A robot's last axis is driven by a long shaft that turns inside a tube shaft of 24 mm bore. Measured from the wrist's pitch axis, it carries a mitre gear of 12 mm bore from 12 to 28.5 mm, with a 0.5 mm shim behind it. Bearings 17 × 26 × 5 start at 29 and 842 mm, and the first one locates the shaft. A seal for a 20 mm shaft starts at 836.5 mm, and a spur gear of 17 mm bore ends at 866 mm. The gears take keys 4 and 5 mm wide. It runs at 2,900 rpm with up to 6 N m, lightly greased at both ends. 300 a year.

Whirling decides the diameter. Over the 813 mm between bearings a 22 mm steel shaft has its first critical speed near 4,050 rpm; at 16 mm it would be about 2,950, right at the running speed. So the middle is 22 mm and leaves 1 mm all round in the tube. Its own weight bends it by only 0.07 mm.

It is sawn from bright 42CrMo4 bar, whose skin stays as the middle, and only the ends are turned. The front steps down to 17 mm for the bearing, against a 19.5 mm shoulder, and to 12 mm for the gear. An M5 thread in the end takes a washer that clamps the gear. At the rear a 20 mm track is hardened and ground for the seal, then 17 mm carries bearing and gear, with a circlip groove behind. The smallest section, 9.5 mm under the front keyway with the M5 thread inside it, sees about 39 MPa in torsion.

The model, in build123d:

```python
"""Inner shaft."""

import functools
from collections import namedtuple
from build123d import *

FOREARM = 1025
EDGE = 0.5  # chamfer on turned edges
LEAD_IN = 1  # chamfer at the mouth of a milled seat
COARSE = {3: 0.5, 4: 0.7, 5: 0.8, 6: 1, 8: 1.25, 10: 1.5, 12: 1.75, 16: 2, 20: 2.5}
KEYWAY = {4: (4, 2.5, 1.8), 5: (5, 3, 2.3), 6: (6, 3.5, 2.8), 10: (8, 5, 3.3)}  # DIN 6885 by width: height, depth in shaft, in hub
CIRCLIP = {17: (1, 16.2, 1.1), 35: (1.5, 33, 1.6)}  # DIN 471 by shaft: thickness, groove, width
Bolts = namedtuple("Bolts", "n pcd m start", defaults=(0,))
Ring = namedtuple("Ring", "d od b")
Key = namedtuple("Key", "w length z")  # z: its middle along the shaft
Frame = namedtuple("Frame", "square flange pilot pilot_h bolts housing stator gap turns start ties front rear seal shield hub brake brake_bolts brake_key encoder cover socket socket_r lead end shoulder reach key end_screw")
SMALL = Frame(110, 12, 80, 3, Bolts(4, 130, 8, 45), 104, 85, 51, 10, 30, Bolts(4, 95, 4), Ring(20, 42, 12), Ring(15, 32, 9), Ring(20, 35, 7), 12, 25,
              Ring(12, 72, 30), Bolts(3, 60, 4, 60), Key(4, 10, 9), Ring(8, 30, 18), 80, 16, 24.5, (30, 4), 16, 25, 62, Key(5, 25, -44), 5)
Gear = namedtuple("Gear", "module teeth width")
WRIST_WHEEL = Gear(2, 36, 14)
INNER_BEARING = Ring(17, 26, 5)
INNER_SEAL = Ring(20, 26, 4)
TURN_MITRE_Z = (12, 29)
INNER_D = 22
CASE_X = (134, 235)
Seat = namedtuple("Seat", "d z at mouth top lead", defaults=((0, 0), None, 8, LEAD_IN))  # a round cut down to z; mouth: where its lead-in lies
Boss = namedtuple("Boss", "d around z top")  # a pilot left standing in a round cut, with a lead-in at z = 0
Flat = namedtuple("Flat", "at w h r z top", defaults=(8,))  # a rounded rectangle cut down to z
Rim = namedtuple("Rim", "d z size", defaults=(LEAD_IN,))  # a chamfer round a cast boss that is faced at z
Groove = namedtuple("Groove", "d z width at root", defaults=((0, 0), 0))  # in a bore; with a root, round a pilot
Holes = namedtuple("Holes", "at d depth kind z thread pitch", defaults=("drill", 0, 0, 0))  # kind: drill, flat, ream, bottom ream or tap
Face_ = namedtuple("Face_", "plane cuts")
Turned = namedtuple("Turned", "start outside inside", defaults=((),))  # steps (diameter, to z), from z = start upward


def top(z, x=0, y=0):
    return Plane((x, y, z), (1, 0, 0), (0, 0, 1))


def under(z, x=0, y=0):
    return Plane((x, y, z), (1, 0, 0), (0, 0, -1))


def tapped(at, m, thread, z=0, pitch=0, depth=0):
    pitch = pitch or COARSE[m]
    return Holes(at, m, depth or thread + 3 * pitch, "tap", z, thread, pitch)


def tap_drill(holes):
    return round((holes.d - holes.pitch) * 20 + 0.01) / 20


def revolved(points, plane=Plane.XY, rim=0):
    """The solid that an outline of (radius, z) sweeps about the plane's z axis; rim rounds its outermost corners."""
    with BuildPart() as solid:
        with BuildSketch(Plane(plane.origin, plane.x_dir, -plane.y_dir)) as half:
            with BuildLine():
                Polyline(points, close=True)
            make_face()
            if rim:
                fillet(half.vertices().group_by(Axis.X)[-1], rim)
        revolve(axis=Axis(plane.origin, plane.z_dir))
    return solid.part


def disc(d, z0, z1, bore=0, plane=Plane.XY):
    return revolved([(bore / 2, z0), (d / 2, z0), (d / 2, z1), (bore / 2, z1)], plane)


def cutter(cut):
    """What a cut removes, and the places where it does."""
    if isinstance(cut, Seat):
        r = cut.d / 2
        wall = [(r, cut.top)] if cut.mouth is None else [(r, cut.mouth - cut.lead), (r + cut.lead, cut.mouth), (r + cut.lead, cut.top)]
        return revolved([(0, cut.z), (r, cut.z), *wall, (0, cut.top)]), [cut.at]
    if isinstance(cut, Boss):
        r, big = cut.d / 2, cut.around / 2
        return revolved([(r, cut.z), (big, cut.z), (big, cut.top), (r - EDGE, cut.top), (r - EDGE, 0), (r, -EDGE)]), [(0, 0)]
    if isinstance(cut, Rim):
        r = cut.d / 2
        return revolved([(r - cut.size - 1, cut.z + 1), (r + 1, cut.z - cut.size - 1), (r + cut.size + 3, cut.z + 1)]), [(0, 0)]
    if isinstance(cut, Groove):
        return disc(cut.d, cut.z, cut.z + cut.width, cut.root), [cut.at]
    if isinstance(cut, Flat):
        with BuildPart() as pocket:
            with BuildSketch(top(cut.z)):
                SlotOverall(cut.w, cut.h) if 2 * cut.r == cut.h else SlotOverall(cut.h, cut.w, rotation=90) if 2 * cut.r == cut.w else RectangleRounded(cut.w,
                    cut.h, cut.r)
            extrude(amount=cut.top - cut.z)
        return pocket.part, [cut.at]
    r, floor, mouth = cut.d / 2, cut.z - cut.depth, cut.z + 6
    if cut.kind == "tap":
        core = tap_drill(cut) / 2
        wall = [(0, floor - 0.364 * core), (core, floor), (core, cut.z - cut.thread), (r, cut.z - cut.thread)]
    elif cut.kind == "ream":  # the reamer stops 1 short of the drill
        wall = [(0, floor - 0.364 * (r - 0.15)), (r - 0.15, floor), (r - 0.15, floor + 1), (r, floor + 1)]
    else:
        wall = [(0, floor - {"flat": 0, "bottom ream": 0.6}.get(cut.kind, 0.364) * r), (r, floor)]
    return revolved([*wall, (r, mouth), (0, mouth)]), cut.at


def machine(faces):
    """Takes the seats and holes of each face out of the part that is being built."""
    tools = [plane.location * Pos(*at) * tool for plane, cuts in faces for tool, spots in map(cutter, cuts) for at in spots]
    if tools:
        add(tools, mode=Mode.SUBTRACT)


def turned_outline(piece, edge=EDGE):
    """The half section of a turned piece, outside first, with its outer edges chamfered."""
    def side(steps):
        ends = [piece.start, *(z for _, z in steps)]
        return [p for (d, z1), z0 in zip(steps, ends) for p in ((d / 2, z0), (d / 2, z1))]
    end = piece.outside[-1][1]
    corners = side(piece.outside) + side(piece.inside or [(0, end)])[::-1]
    corners = [p for p, q in zip(corners, corners[1:] + corners[:1]) if p != q]
    outline = []
    for a, b, c in zip(corners[-1:] + corners, corners, corners[1:] + corners[:1]):
        u, v = Vector(b) - Vector(a), Vector(c) - Vector(b)
        if b[0] > 0 and u.cross(v).Z > 0 and min(u.length, v.length) > 2.2 * edge:
            outline += [tuple(Vector(b) - u.normalized() * edge)[:2], tuple(Vector(b) + v.normalized() * edge)[:2]]
        else:
            outline.append(b)
    return outline


def turned(piece, faces=()):
    with BuildPart() as part:
        add(revolved(turned_outline(piece)))
        machine(faces)
    return part.part


def keyseat(key, d):
    """The face that takes a key in a shaft of that diameter, on its +x side."""
    return Face_(Plane((d / 2, 0, key.z), (0, 0, 1), (1, 0, 0)), [Flat((0, 0), key.length, key.w, key.w / 2, -KEYWAY[key.w][1], 1)])


def end_thread(z, m, way):
    return Face_((top if way > 0 else under)(z), [tapped([(0, 0)], m, 2.5 * m)])


PINION_L = SMALL.reach + 1 - SMALL.shoulder
TURN_WHEEL_BACK = FOREARM - CASE_X[0] - SMALL.shoulder
PITCH_WHEEL_BACK = TURN_WHEEL_BACK - PINION_L + WRIST_WHEEL.width
TUBE_END = PITCH_WHEEL_BACK + 5


def clip_groove(d, z, way):
    """Steps for a circlip's groove whose flank next to the held piece lies at z; the clip lies on the side of it that way gives."""
    _, root, width = CIRCLIP[d]
    return [(d, z - width * (way < 0)), (root, z + width * (way > 0))]


MITRE_BORE, MITRE_KEY = 12, Key(4, 10, 21)
INNER_SEAL_Z = TUBE_END - INNER_BEARING.b - INNER_SEAL.b - 1.5
INNER_SHAFT = Turned(TURN_MITRE_Z[0] + 0.5,
                     [(MITRE_BORE, TURN_MITRE_Z[1] + 0.3), (17, TURN_MITRE_Z[1] + INNER_BEARING.b), (19.5, TURN_MITRE_Z[1] + INNER_BEARING.b + 3),
                     (INNER_D, INNER_SEAL_Z - 3), (INNER_SEAL.d, TUBE_END - INNER_BEARING.b), *clip_groove(17, TURN_WHEEL_BACK, 1),
                     (17, TURN_WHEEL_BACK + 3)])
INNER_KEY = Key(5, 12, TURN_WHEEL_BACK - 8.5)
INNER_SHAFT_FACES = [keyseat(MITRE_KEY, MITRE_BORE), keyseat(INNER_KEY, 17), end_thread(INNER_SHAFT.start, 5, -1)]


@functools.cache
def make_inner_shaft():
    return turned(INNER_SHAFT, INNER_SHAFT_FACES)


result = make_inner_shaft()
```
